A robot's monitor tilts in a fork by hand. Two steel brackets on its back are clamped between the fork's cheeks by two M6 bolts, and this part keeps the brackets apart on each bolt.

- The brackets' inner faces are 40.8 mm apart. Each is 3 mm thick, with an 8.2 mm hole for each bolt.
- From outside, a nylon washer with a shoulder 8 mm in diameter and 8 mm long goes through each hole.
- Before the bolts are in, brackets and washers must hold together by themselves, so that the monitor can be lifted into the fork.
- Clamping force: 370 N, held by springs; it must not draw the brackets in.
- The two bolts are 30 mm apart.
- Under a cover, outdoors.
- Ten a year.

The clamp asks for little: 370 N. Holding the loose pieces together decides the bore. Each washer's shoulder sticks out 5 mm beyond its bracket, so I let the spacer grip it. A bore of 7.9 mm on an 8 mm shoulder squeezes the nylon by 0.1 mm, and the washers pin the brackets to the spacer with no extra piece. The M6 bolt still passes freely.

The outside is 12 mm, a stock bar size, so the bar needs only drilling, reaming, chamfering and parting off at 40.8 mm. The bore is drilled 7.7 mm and reamed to 7.9 mm, because a drill alone can cut 0.1 mm too wide, and the washers would then drop out. Outside the bracket's 8.2 mm hole that leaves a ring which bears the clamp at under 8 MPa. Aluminium 6061 is ample for it and doesn't rust under the cover. The outer edges are chamfered 0.3 mm, so that no burr keeps the faces from lying flat on the brackets.

The part in CadQuery (millimetres):

```python
"""Tilt spacer."""

import cadquery as cq

MAST_D = 50
BRACKET_T = 3
FRICTION_T = 1.6
TILT_SPACER_D = 12
TILT_SPACER_BORE = 7.9
BRACKET_Y = MAST_D / 2 - FRICTION_T  # the bracket's outer face

spacer = (
    cq.Workplane("XY")
    .circle(TILT_SPACER_D / 2)
    .extrude(2 * (BRACKET_Y - BRACKET_T))
    .edges("%CIRCLE")
    .chamfer(0.3)
    .faces(">Z")
    .workplane()
    .hole(TILT_SPACER_BORE)
)

result = spacer
```
